- Front disc of a closed fan rotor: it covers the vanes from below and lets the air in at the centre.
- All sizes in mm from the fan axis; z upward.
- Vanes: nine, of glass-filled nylon, 1.2 thick, their ends at z = 45.1. Each follows an arc through radius 18.2 at 0°, 26.75 at -29° and 36 at -50°. The rotor's back disc has a radius of 37.5.
- The air channels between the vanes start at z = 45.5.
- A fixed inlet pipe, 31.2 across outside, rises through the centre to z = 45.5 and must not be touched.
- Fixed roof below at z = 43; fixed wall at radius 39.
- 20,000 rpm, with 2.8 kPa across the fan.
- One per robot, 60,000 robots a year.

Air that slips back between inlet pipe and rotor is lost pressure, so the eye is only 32 across: 0.4 mm of gap round the pipe. The outside matches the back disc at 75.

The disc is flat and 1.6 thick, from z 43.9 to 45.5, and runs 0.9 above the roof. I mould it in the same glass-filled nylon as the vanes, so that the two weld together. Spinning stresses it by about density times rim speed squared, 1360 x 78.5² = 8 MPa, far below what the material bears.

Nine grooves, 1.3 wide and 0.4 deep, take the ends of the vanes. They set the disc in its place for welding and leave 1.2 mm of material beneath. The eye's inner edge is rounded to 0.4 where the air turns outward. With a flat lower face, the mould needs no side action.

CAD program (CadQuery, mm):

```python
"""Impeller shroud."""

import math
import cadquery as cq

RIB = 1.2
IMPELLER_R, EYE_R, VANES, VANE_SWEEP = 37.5, 16, 9, 50
SHROUD_Z = 43.9
VANE_Z = 45.5
VANE_TONGUE = 0.4


def polar(r, angle):
    return r * math.cos(math.radians(angle)), r * math.sin(math.radians(angle))


def vane(thick, height):
    """One arc-shaped vane with round ends, standing on z = 0."""
    start = cq.Vector(*polar(EYE_R + 2.2, 0))
    mid = cq.Vector(*polar((EYE_R + IMPELLER_R) / 2, -0.58 * VANE_SWEEP))
    end = cq.Vector(*polar(IMPELLER_R - 1.5, -VANE_SWEEP))
    line = cq.Edge.makeThreePointArc(start, mid, end)
    centre = line.arcCenter()

    def side(point, distance):
        return point + (point - centre).normalized() * distance

    half = thick / 2
    first = side(start, half)
    return (
        cq.Workplane("XY")
        .moveTo(first.x, first.y)
        .threePointArc(side(mid, half), side(end, half))
        .threePointArc(end + line.tangentAt(1) * half, side(end, -half))
        .threePointArc(side(mid, -half), side(start, -half))
        .threePointArc(start - line.tangentAt(0) * half, first)
        .close()
        .extrude(height)
    )


def make_impeller_shroud():
    shroud = (
        cq.Workplane("XY", origin=(0, 0, SHROUD_Z))
        .circle(IMPELLER_R)
        .circle(EYE_R)
        .extrude(VANE_Z - SHROUD_Z)
        .faces(">Z")
        .edges(cq.selectors.RadiusNthSelector(0))
        .fillet(0.4)
    )
    # grooves that locate the vanes for welding
    groove = vane(RIB + 0.1, VANE_TONGUE).translate((0, 0, VANE_Z - VANE_TONGUE))
    for i in range(VANES):
        shroud = shroud.cut(groove.rotate((0, 0, 0), (0, 0, 1), i * 360 / VANES))
    return shroud


result = make_impeller_shroud()
```
